Two of these join the front plate of a cantilevered frame to its rear hub, one on each side. One design must fit left and right. 800 a year.

Datum: the inner face, the front end and mid-height.

- Front plate: two M5 threads 7 mm from the front end, 16 mm above and below the middle.
- Rear hub: two M5 threads at 582 mm, also at 16 mm. Two 6 mm pins at 608 mm, 14 mm above and below the middle, stand 6 mm out of the hub.
- The hub's face ends at 616 mm. A carriage runs 6 mm inside the inner face, so nothing may stand inward. Outward there is 30 mm, and 60 mm in height.

Each carries 110 N at its front end. The frame also swings through 90 degrees, so the load comes sideways too, with the front plate keeping the ends square. Droop should stay below 2 mm.

A long constant section with a few holes suits an extrusion, here 6063-T6. I choose a closed tube, 46 mm high and 24 mm wide, with two bevelled outer corners. It is symmetrical about mid-height, so turning it round makes the other side.

The walls are 3 mm, but the inner one is 6 mm because the screws and pins bear in it. The section has about 94,000 mm⁴, so the front end droops 110 × 575³ / (3 × 70,000 × 94,000) = 1.1 mm. Sideways, with square ends, it gives 0.8 mm.

The 63 N m at the hub goes into the pins as a couple: 63 / 0.028 = 2.3 kN each, or 63 MPa on the 6 mm wall. One pin sits in a round hole, the other in a 6.02 x 8 mm slot that points at the first, so their distance may stray.

The screw heads pass through 9 mm holes in the outer wall and clamp on the inner one, so the tube is not crushed.

The model, in CadQuery:

```python
"""Side member."""

import math
import cadquery as cq

CLEAR = {3: 3.4, 4: 4.5, 5: 5.5, 6: 6.6, 8: 9, 10: 11}
FRAME_FRONT, HUB_Y, HUB_T = -722, -140, 40
SIDE_W = 24
SIDE_H = 46
SIDE_BEVEL = 11
SIDE_WALL = 3
SIDE_BACK = 6
SIDE_SCREW_Z, SIDE_SCREW_Y = 16, (-709, -134)
SIDE_DOWEL_Y, SIDE_DOWEL_Z, SIDE_DOWEL = -108, 14, (6, 16)  # they carry the side members' moment into the hub
SIDE_SLOT = (6.02, 8)  # one dowel of each pair stands in a slot that points at the other, so their distance may stray
FRONT_LIP = 6
SIDES = (-1, 1)

SIDE_Y = (FRAME_FRONT + FRONT_LIP, HUB_Y + HUB_T)
length = SIDE_Y[1] - SIDE_Y[0]

half, w, b = SIDE_H / 2, SIDE_W, SIDE_BEVEL
skin = (
    cq.Workplane("XZ")
    .polyline([(0, -half), (w - b, -half), (w, b - half), (w, half - b), (w - b, half), (0, half)])
    .close()
    .extrude(-length)
    .edges("|Y and (not <X)")
    .fillet(2)
    .edges("|Y and <X")
    .fillet(1)
)

inner, cut = half - SIDE_WALL, SIDE_WALL * math.tan(math.radians(22.5))
room = (
    cq.Workplane("XZ")
    .polyline([
        (SIDE_BACK, -inner),
        (w - b - cut, -inner),
        (w - SIDE_WALL, b - half + cut),
        (w - SIDE_WALL, half - b - cut),
        (w - b - cut, inner),
        (SIDE_BACK, inner),
    ])
    .close()
    .extrude(-length)
    .edges("|Y")
    .fillet(1)
)

side = (
    skin.cut(room)
    .copyWorkplane(cq.Workplane("YZ", origin=(SIDE_W, 0, 0)))
    .pushPoints([(y - SIDE_Y[0], s * SIDE_SCREW_Z) for y in SIDE_SCREW_Y for s in SIDES])
    .cboreHole(CLEAR[5], 9, SIDE_W - SIDE_BACK)
)

y_dowel, (slot_w, slot_long) = SIDE_DOWEL_Y - SIDE_Y[0], SIDE_SLOT
dowel_hole = cq.Workplane("YZ").center(y_dowel, -SIDE_DOWEL_Z).circle(SIDE_DOWEL[0] / 2).extrude(SIDE_BACK)
dowel_slot = cq.Workplane("YZ").center(y_dowel, SIDE_DOWEL_Z).slot2D(slot_long, slot_w, 90).extrude(SIDE_BACK)

result = side.cut(dowel_hole).cut(dowel_slot)
```
